Needed: 300,000 a year of the foot-side half of a small toy's housing. It closes over a motor, a switch and a button cell, and is never opened again except at the battery door. Sizes in mm; x from the centreline, y from the tail, z from the leg frame's face toward the table.

- Other half: lip 9.0 wide, y 2.0 to 41.2, top at z 1.
- Motor: 6 diameter, y 22.7 to 34.7, axis z 1, shaking with 0.23 N at 167 Hz. A weight of radius 1.9 spins from y 35.7 to 38.7.
- Switch: 8.5 x 3.7, centre y 20.7, top z 2.8. Its 1.5 square knob moves 2 across the toy.
- Cell: 11.6 diameter, 5.4 thick, centre y 11.7 and z -0.8, put in from the table side. Contact bars beside it end at z 2.2 and must not rise.
- Door: seat at z 3.4, front edge y 17.5, with a tongue 5.6 wide and 1.2 thick to hold down.
- Boss for the door's screw, on the other half: 4.0 wide, 3.6 long, centre y 4, top z 3.4.
- Table at z 8.6; stay 1.5 clear.

One moulding has to hold down the motor and the switch and still leave the cell reachable. I use a clear grade of ABS, injection moulded with a 1 mm wall and welded to the other half. The dome rises to z 6.2, 2.4 mm short of the table.

Its wall laps 1 mm over the lip with 0.1 mm play. Ribs at eight places along the toy end at z 1, where they meet the lip on both sides and are welded. Two of them are half cradles with crush ridges for the motor, and the wall ahead has a 4.8 mm opening that clears the weight by 0.5 mm. Small ridges press on the switch's ends, and a 5 x 2.2 mm window leaves the knob its travel.

Three pairs of guide ribs stand 5.6 mm apart for the cell, below a funnel that leads it in. A step in them at z 2.3 traps the contact bars. The bulkhead at y 17.6 serves as a lintel about 1 mm thick over the door's tongue.

The model, in CadQuery:

```python
"""Belly. Clear housing with the switch window, the door's seat, guide ribs for the cell and its half of the motor cradles. The chassis is the housing's other half."""

import math
from itertools import accumulate
import cadquery as cq

WALL = 1  # of belly and door
RIB, ROOT_R = 1, 0.25  # ribs, and the radius at their roots
PLAY = 0.1  # a side, between mouldings and round what they hold
RIDGE_W, RIDGE_H, CRUSH = 0.8, 0.3, 0.1  # crush ridges, and how far the motor or the switch flattens them
DRAFT = 1
SHUT_DRAFT = 3  # where the mould's halves slide on each other
CAPSULE = ((0, 0.9), (2, 1.1), (3.7, 1.8), (4.8, 3.1), (5.4, 5.2), (5.6, 9), (5.6, 15), (5.45, 21), (5.15, 27), (4.9, 33), (4.75, 37.6), (4.35, 40), (3.3, 41.5), (1.7, 42.15), (0, 42.3))
BELLY_H = 6.2
BELLY_CROWN = (BELLY_H, 0.3, 7, 9, 0.025, 0.8)
SEAM = 3.4  # the door's seat
DOOR_Y = 17.6  # front edge of the door's opening, 0.1 ahead of the door
TONGUE_W = 5.6
TONGUE_T = 1.2
WINDOW_W, WINDOW_L, WINDOW_R, WINDOW_BEVEL = 5, 2.2, 0.4, 0.25
SCREW_Y = 4
BOSS_W, BOSS_L = 4, 3.6
LAP = 1  # the chassis reaches this far into the belly, to the motor's axis
LEAD_IN = 0.3
GUIDE_PITCH = 3.4  # three pairs of ribs, in the door and in the belly, keep the cell upright
THROAT_Z, FUNNEL = 2.5, 32  # the belly's ribs close in on the cell down to this height, at this angle
GUSSET_Y, GUSSET_X = 38.4, 2.6  # a pair of ribs in the nose, clear of the weight
KEEL = -6.5  # underside of the chassis at the cell and switch
CRADLE_Y = (25.4, 30)  # ribs round the motor
SHAFT_GAP_D = 4.8  # the opening in the wall ahead of the motor, 0.5 clear of the weight
RAIL_H = 0.45
CELL_H = 5.4
CELL_Y = 11.7
SWITCH_L, SWITCH_W, SWITCH_H = 8.5, 3.7, 3.5
SWITCH_Y, SWITCH_Z = 20.7, -0.7
MOTOR_D = 6
MOTOR_L = 12
MOTOR_Y = 34.7
CONTACT_Z, BAR_H = LAP, 1.2  # lower edge of each contact's bar, level with the chassis's lip, and the bar's height
MOTOR_REAR = MOTOR_Y - MOTOR_L
GUIDE_Y = [CELL_Y + k * GUIDE_PITCH for k in (-1, 0, 1)]
MOTOR_WALL_Y = MOTOR_Y + PLAY + RIB / 2
THROAT_X = CELL_H / 2 + PLAY
CONTACT_X = THROAT_X + RAIL_H + (CONTACT_Z - KEEL) * math.tan(math.radians(DRAFT / 2))
FAR = 60  # beyond every piece
DOME_STEPS = 14


def slope(degrees):
    return math.tan(math.radians(degrees))


def outline(half, z, inset=0, width=1, tail=0, nose=0):
    """A smooth, symmetric wire at height z: the outline moved in by inset, narrowed to a share of its width, and drawn in at both ends."""
    ring = [cq.Vector(x, y) for x, y in (*half, *((-x, y) for x, y in half[-2:0:-1]))]
    run = [0, *accumulate((b - a).Length for a, b in zip(ring, ring[1:] + ring[:1]))]
    rim = cq.Edge.makeSpline(ring, periodic=True, parameters=run)
    ring = [p + cq.Vector(0, 0, inset).cross(rim.tangentAt(t, mode="parameter")) for p, t in zip(ring, run)]
    first, last = half[0][1] + inset, half[-1][1] - inset
    stretch = 1 - (tail + nose) / (last - first)
    points = [cq.Vector(p.x * width, first + tail + (p.y - first) * stretch, z) for p in ring]
    return cq.Wire.assembleEdges([cq.Edge.makeSpline(points, periodic=True, parameters=run)])


def dome(half, crown, wall=0):
    """A dome on an outline, lofted through sections that follow its crown; with wall, the room inside it."""
    height, flat, tail, nose, lean, full = crown
    profile = cq.Edge.makeBezier([cq.Vector(0, 0), cq.Vector(lean, full), cq.Vector(1 - full, 0.985), cq.Vector(1, 1)])
    rows = [profile.positionAt(k / DOME_STEPS) for k in range(DOME_STEPS + 1)]
    sections = [outline(half, row.y * (height - wall), wall, 1 - row.x * (1 - flat), row.x * tail, row.x * nose) for row in rows]
    return cq.Workplane(obj=cq.Solid.makeLoft(sections))


def flared(y, z, width, length, height, angle, r=0):
    """A block that starts as a rectangle at height z and widens at this angle, up or down."""
    sections = []
    for rise in (0, height):
        grow = abs(rise) * slope(angle)
        section = cq.Sketch().rect(width + 2 * grow, length + 2 * grow)
        if r:
            section = section.vertices().fillet(r + grow)
        sections.append(section.moved(cq.Location((0, 0, rise))))
    return cq.Workplane("XY", origin=(0, y, z)).placeSketch(*sections).loft(ruled=True)


def cross_rib(y, thickness, tip, root):
    """A drafted rib across the toy, thickness wide at its tip."""
    flare = abs(root - tip) * slope(DRAFT / 2)
    return (
        cq.Workplane("YZ")
        .polyline([(y - thickness / 2, tip), (y + thickness / 2, tip), (y + thickness / 2 + flare, root), (y - thickness / 2 - flare, root)])
        .close()
        .extrude(FAR / 2, both=True)
    )


def along_motor(d, start, end):
    return cq.Workplane("XZ", origin=(0, start, LAP)).circle(d / 2).extrude(start - end)


def ridge(plane, length):
    """A crush ridge: its crest is the plane's origin, and its root lies toward the plane's +x."""
    return cq.Workplane(plane).polyline([(0, 0), (RIDGE_H, -RIDGE_W / 2), (RIDGE_H, RIDGE_W / 2)]).close().extrude(length)


def motor_ribs(root):
    """Two cradles, each with two crush ridges that grip the can, and the wall ahead of it, from the motor's axis to root."""
    seat = along_motor(MOTOR_D + 2 * PLAY, MOTOR_REAR, MOTOR_Y)
    grip = ridge(cq.Plane(origin=(MOTOR_D / 2 - CRUSH, MOTOR_REAR, LAP), xDir=(1, 0, 0), normal=(0, 1, 0)), MOTOR_L)
    for angle in (45, 135, 225, 315):
        seat = seat.cut(grip.rotate((0, 0, LAP), (0, 1, LAP), angle))
    cradles = cross_rib(CRADLE_Y[0], RIB, LAP, root).union(cross_rib(CRADLE_Y[1], RIB, LAP, root))
    return (
        cradles.cut(seat)
        .union(cross_rib(MOTOR_WALL_Y, RIB, LAP, root))
        .cut(along_motor(SHAFT_GAP_D, MOTOR_Y - RIB, MOTOR_Y + 2 * RIB))
    )


def capsule(wall=0):
    return dome(CAPSULE, BELLY_CROWN, wall)


def door_opening():
    return (
        cq.Workplane("YZ")
        .polyline([(-FAR, SEAM), (DOOR_Y, SEAM), (DOOR_Y + BELLY_H * slope(SHUT_DRAFT), SEAM + BELLY_H), (-FAR, SEAM + BELLY_H)])
        .close()
        .extrude(FAR, both=True)
    )


def switch_window():
    return flared(SWITCH_Y, BELLY_H - WALL - LEAD_IN, WINDOW_W, WINDOW_L, BELLY_H, DRAFT, WINDOW_R)


def cell_funnel():
    """The mouth that leads the cell in between the belly's guide ribs."""
    return flared(CELL_Y, THROAT_Z, 2 * THROAT_X, 2 * (GUIDE_PITCH + RIB), SEAM - THROAT_Z, FUNNEL)


switch_top = SWITCH_Z + SWITCH_H + PLAY

guides = cross_rib(GUIDE_Y[0], RIB, LAP, BELLY_H)
for y in GUIDE_Y[1:]:
    guides = guides.union(cross_rib(y, RIB, LAP, BELLY_H))
# a step lies over each contact's bar and traps it
back, step = CONTACT_X + PLAY, CONTACT_Z + BAR_H + PLAY
side = [(back + PLAY / 2, 0), (back, step), (THROAT_X, step), (THROAT_X, SEAM)]
cell_room = cq.Workplane("XZ").polyline([*side, *((-x, z) for x, z in reversed(side))]).close().extrude(FAR, both=True)
gussets = cross_rib(GUSSET_Y, RIB, LAP, BELLY_H).cut(flared(GUSSET_Y, BELLY_H, 2 * GUSSET_X, 2 * RIB, -BELLY_H, DRAFT / 2))
guides = guides.cut(cell_room).union(gussets)

# bulkhead: it stops on the chassis and is the lintel over the door's tongue
bulkhead = (
    cq.Workplane("YZ")
    .polyline([(DOOR_Y + PLAY / 2, LAP), (DOOR_Y + WALL + PLAY / 2, LAP), (DOOR_Y + WALL + 1.5 * PLAY, BELLY_H), (DOOR_Y, BELLY_H), (DOOR_Y, SEAM)])
    .close()
    .extrude(FAR, both=True)
)
ribs = (
    guides.union(motor_ribs(BELLY_H))
    .union(bulkhead)
    .union(cross_rib(SWITCH_Y, RIB, switch_top, BELLY_H))  # holds the switch down by its ends
    .cut(flared(SWITCH_Y, BELLY_H, WINDOW_W + WALL, WINDOW_L, -BELLY_H, DRAFT))
    .intersect(capsule(WALL / 2))
)
room = capsule(WALL)
lining = room.val().Shells()[0]


def is_root(edge):
    """Whether an edge is where a rib meets the inside of the wall."""
    middle = cq.Vertex.makeVertex(*edge.positionAt(0.5).toTuple())
    return lining.distance(middle) < 1e-3 and ribs.val().distance(middle) < 1e-3


belly = capsule().cut(room).union(ribs)
belly = belly.edges().filter(is_root).fillet(ROOT_R)
# the tongue's slot
belly = belly.cut(flared(DOOR_Y, SEAM + TONGUE_T + PLAY, TONGUE_W + 2 * PLAY, 3 * WALL, -BELLY_H, DRAFT))
belly = belly.cut(flared(SWITCH_Y, switch_top, SWITCH_L + 2 * PLAY, SWITCH_W + 2 * PLAY, -BELLY_H, DRAFT / 2))
# crush ridges on the switch's ends
switch_ridge = ridge(
    cq.Plane(origin=(SWITCH_L / 2 - RIB, SWITCH_Y, switch_top - PLAY - CRUSH), xDir=(0, 0, 1), normal=(1, 0, 0)),
    RIB - PLAY,
)
belly = belly.union(switch_ridge).union(switch_ridge.mirror("YZ"))
# room for the screw boss
boss_grow = 2 * SEAM * slope(DRAFT / 2)
boss_room = (
    cq.Workplane("XY", origin=(0, SCREW_Y, SEAM + PLAY))
    .slot2D(BOSS_W + 2 * PLAY, BOSS_L + 2 * PLAY)
    .workplane(offset=-SEAM)
    .slot2D(BOSS_W + 2 * PLAY + boss_grow, BOSS_L + 2 * PLAY + boss_grow)
    .loft(ruled=True)
)
belly = belly.cut(boss_room).cut(door_opening()).cut(cell_funnel()).cut(switch_window())
belly = belly.cut(flared(SWITCH_Y, BELLY_H - WINDOW_BEVEL - PLAY / 2, WINDOW_W - PLAY, WINDOW_L - PLAY, WALL, 45, WINDOW_R))

result = belly
```
